This disc turns on a robot's base and carries its shoulder. Heights are from its top face, positions from the base axis, x forward.

- Reducer from below: 114 mm body, 146 mm flange meeting the disc at −53, twelve M5 screws on 134 mm. Its motor adapter, 112 mm, rises to −1.
- Shoulder on top: M8 screws at (78, −7), (92, −7), (−78, −7), (−78, −23); 6 mm dowels at (58, −41) and (−56, −41).
- Fixed drum rim, 225 mm across, at −26, with a zero mark at −90°. A stop tooth runs above it up to −14.5.
- A rolling cable loop under the disc, with a guide that screws on at −14: three M3, 94 mm out at 66° and 204°, and 96 mm out at 341°.
- Stop block on the front: a tongue 13.8 mm wide, x 102.5 to 117, height −4 to −24, takes 8.3 kN sideways. Two M4 screws hold the block, at y ±12.5 and height −6.
- Conduit fitting, M25 × 1.5, at (0, −88), seated at +18.
- A 32 mm way for motor plugs, 90 mm out at 160°.
- Earth lead: an M4 screw in the top face, 80 mm out at 66°.

Tipping reaches 900 N m. Build 30 a year.

Most of this part is round about one axis, so I turn it from 6061-T6 and mill the rest. It is 238 mm across and 25 mm thick, with a central boss that drops to the reducer's flange.

Under 900 N m the worst reducer screw is pulled by 4 × 900 / (12 × 0.134) = 2.2 kN, and its M5 thread is 13 mm deep.

Between boss and rim a channel 11 mm deep takes the cable guide and passes the stop tooth with 0.5 mm above it. Its roof is 14 mm thick, hollowed to 6 mm in arcs that keep clear of the stop.

The tongue sits in a 14 mm keyway. Its 0.2 mm of play is less than the block's screws have, so the keyway takes the blow: 8,300 / (14.5 × 10) = 57 MPa on the flank, on average. The tooth hits about 10 mm lower, and how the block bears that tilt has still to be tested.

The conduit's pad is left standing in one piece with the disc, with 5 mm fillets at its foot.

The part in build123d (millimetres):

```python
"""Turntable. Here z counts from the floor, and the disc's top face lies at z = 166."""

import math
from types import SimpleNamespace as Sizes
from build123d import *

PITCH = {3: 0.5, 4: 0.7, 5: 0.8, 6: 1, 8: 1.25, 12: 1.75, 16: 1, 25: 1.5}
lead_in = 0.5


def circle_of(pcd, count, phase=0):
    """Points on a bolt circle."""
    turns = [math.radians(phase + 360 * k / count) for k in range(count)]
    return [(pcd / 2 * math.cos(a), pcd / 2 * math.sin(a)) for a in turns]


def polar(radius, angle):
    return circle_of(2 * radius, 1, angle)[0]


def corners_of(half_x, half_y, x=0, y=0):
    return [(x + half_x, y + half_y), (x - half_x, y + half_y), (x - half_x, y - half_y), (x + half_x, y - half_y)]


def moved(points, x, y):
    return [(px + x, py + y) for px, py in points]


main_pattern = [(6, circle_of(68, 6, 30)), (4, circle_of(68, 6)), (5, circle_of(48, 2, 120))]  # large, small and inner screws
size_32 = Sizes(barrel=114, body=114, back=-36, front=9, flange=146, flange_z=(0, 9), screw=5, screw_sink=5, bolts=circle_of(134, 12, 15), race=9, race_r=42,
                out_d=80, out_z=19, out_holes=main_pattern, out_tap=12, out_bore=14, cup=82, cup_l=29.5, teeth=14, opening=88, lid=6.5, bearing=None,
                hub=36, hub_z=(-40.5, -13), adapter_screw=5, adapter_bolts=corners_of(46, 19), pin=6, pin_at=(24, 30))  # the output's dowel: radius, angle
adapter_t = 16
mark_r, mark_depth, mark_l = 1.1, 0.8, 8
guide_bolts = [polar(94, 66), polar(94, 204), polar(96, 341)]
table_d, table_z = 238, (141, 166)
table_edge, table_edge_span = 1.5, (-74, 254)  # the rim's chamfer runs out before the pad
table_roof, table_skirt = 152, 116  # the channel for the harness and the stop dog
table_hollow_r, table_hollow_w, table_hollow_top, table_hollows = 87, 22, 160, [(20, 34), (78, 58), (227, 22), (291, 24)]  # start, sweep
rim_hollow_r, rim_hollow_w, rim_hollows = 109, 10, [(18, 126), (176, 74), (290, 34)]
j1_motor_z = 165
j1_seat = j1_motor_z - adapter_t + size_32.back
pad_w = 38
pad_top = 184
pad_blend = 5
pad_y = -88
lead_hole, lead_hole_d = polar(90, 160), 32  # passes the J2 motor's plugs
table_earth = polar(80, 66)
stop_flat = 117
stop_h = 19
stop_z = table_z[1] - stop_h / 2
stop_bolts = [(-12.5, 3.5), (12.5, 3.5)]  # across, up from the block's middle
tongue_w = 14
tongue_z = (142, 162)
keyway_x = 97
buttress_bolts = [(78, -7), (92, -7)]
heel_bolts = [(-78, -23), (-78, -7)]
shoulder_dowels = [(58, -41), (-56, -41)]
UP = (Align.CENTER, Align.CENTER, Align.MIN)


def top(z):
    """A face that looks up."""
    return Plane.XY.offset(z)


def bottom(z):
    """A face that looks down. Its y runs against the piece's."""
    return Plane((0, 0, z), (1, 0, 0), (0, 0, -1))


def under(points):
    return [(x, -y) for x, y in points]


def front(x, y=0):
    """A face that looks toward +x. Its axes are the piece's y and z."""
    return Plane((x, y, 0), (0, 1, 0), (1, 0, 0))


def chamfered(*corners):
    """A turning profile from corners (r, z) or (r, z, chamfer)."""
    points = []
    for k, corner in enumerate(corners):
        if len(corner) == 2:
            points.append(corner)
            continue
        for other in (corners[k - 1], corners[(k + 1) % len(corners)]):
            length = math.dist(corner[:2], other[:2])
            points.append(tuple(a + (b - a) * corner[2] / length for a, b in zip(corner[:2], other[:2])))
    return points


def round_body(profile):
    return Solid.revolve(Face(Wire.make_polygon([(r, 0, z) for r, z in profile])), 360, Axis.Z)


def turned(profile):
    """Revolves an (r, z) profile about z."""
    with BuildSketch(Plane.XZ) as section:
        Polygon(*profile, align=None)
    revolve(section.sketch, Axis.Z)


def sunk(face, points, steps):
    """Cuts a round tool, given as (radius, depth) steps, at each point of a face."""
    with Locations(face), Locations(*points):
        add(round_body([(0, 0), *[(r, -depth) for r, depth in steps]]), mode=Mode.SUBTRACT)


def drilled(face, points, d, depth):
    sunk(face, points, [(d / 2, 0), (d / 2, depth), (0, depth)])


def tapped(face, points, size, depth):
    """A blind thread, drilled three pitches deeper."""
    core, floor = (size - PITCH[size]) / 2, depth + 3 * PITCH[size]
    sunk(face, points, [(size / 2, 0), (size / 2, depth), (core, depth), (core, floor), (0, floor + 0.36 * core)])


def reamed(face, points, d, depth):
    """A blind H7 hole, drilled a little deeper."""
    core = d / 2 - 0.1
    sunk(face, points, [(d / 2, 0), (d / 2, depth), (core, depth), (core, depth + 1), (0, depth + 1 + 0.36 * core)])


def zero_mark(radius, z, angle=-90, centre=(0, 0)):
    """A short upright groove in a round face."""
    with Locations(top(z)), Locations(centre), PolarLocations(radius + mark_r - mark_depth, 1, angle):
        Cylinder(mark_r, mark_l, align=UP, mode=Mode.SUBTRACT)


def arc_pockets(low, high, radius, width, arcs):
    """Pockets along a circle, each given by its start and sweep."""
    with BuildSketch(top(low)) as pockets:
        for start, sweep in arcs:
            SlotArc(Edge.make_circle(radius, start_angle=start, end_angle=start + sweep), width)
    extrude(pockets.sketch, high - low, mode=Mode.SUBTRACT)


def table_profile(face):
    boss, low = size_32.flange / 2, table_z[0]
    return chamfered((size_32.barrel / 2, j1_seat, lead_in), (boss, j1_seat, lead_in), (boss, low), (table_d / 2, low, lead_in), (table_d / 2, face), (size_32.barrel / 2, face))


low, high = table_z
with BuildPart() as pad:
    with BuildSketch(top(high)):
        Rectangle(2 * table_d, 2 * table_d)
    extrude(amount=-1)
    with BuildSketch(top(high)):
        SlotCenterPoint((0, pad_y - pad_w / 2), (0, pad_y), pad_w)
    extrude(amount=pad_top - high)
    fillet([e for e in pad.edges().filter_by_position(Axis.Z, high, high) if abs(e.center().X) < pad_w and e.length < table_d], pad_blend)
    add(round_body([(size_32.barrel / 2, low), (table_d / 2, low), (table_d / 2, pad_top), (size_32.barrel / 2, pad_top)]), mode=Mode.INTERSECT)
with BuildPart() as table:
    turned(table_profile(high))
    add(pad.part)
    with BuildSketch(front(stop_flat)):
        Rectangle(table_d, 2 * pad_top)
    extrude(amount=table_d / 2 - stop_flat, mode=Mode.SUBTRACT)
    tapped(front(stop_flat), moved(stop_bolts, 0, stop_z), 4, 9)
    with BuildSketch(Plane.XZ.rotated((0, 0, table_edge_span[0]))):
        Polygon((table_d / 2 - table_edge, high), (table_d / 2, high - table_edge), (table_d / 2, high), align=None)
    revolve(axis=Axis.Z, revolution_arc=table_edge_span[1] - table_edge_span[0], mode=Mode.SUBTRACT)
    sunk(top(high), [polar(table_d / 2 + 0.5, angle) for angle in table_edge_span], [(table_edge + 0.5, 0), (0, table_edge + 0.5)])
    # channel, keyway of the stop block, and hollows
    with BuildSketch(top(low)):
        Circle(table_skirt)
        Circle(size_32.flange / 2, mode=Mode.SUBTRACT)
    extrude(amount=table_roof - low, mode=Mode.SUBTRACT)
    with BuildSketch(top(low)):
        with Locations((keyway_x, 0)):
            RectangleRounded(table_d / 4, tongue_w, 5.2, align=(Align.MIN, Align.CENTER))
    extrude(amount=tongue_z[1] - low, mode=Mode.SUBTRACT)
    arc_pockets(table_roof, table_hollow_top, table_hollow_r, table_hollow_w, table_hollows)
    arc_pockets(table_roof, table_hollow_top, rim_hollow_r, rim_hollow_w, rim_hollows)
    tapped(bottom(j1_seat), size_32.bolts, 5, 13)
    tapped(bottom(table_roof), under(guide_bolts), 3, 7)
    drilled(top(high), buttress_bolts + heel_bolts, 8, high - table_roof)
    reamed(top(high), shoulder_dowels, 6, 8)
    tapped(top(high), [table_earth], 4, 7)
    drilled(top(high), [lead_hole], lead_hole_d, high - table_roof)
    sunk(top(pad_top), [(0, pad_y)], [(12.5, 0), (12.5, 12), (11.75, 12), (11.75, pad_top - table_roof), (0, pad_top - table_roof)])  # M25 x 1.5
    zero_mark(table_d / 2, low)

result = table.part
```
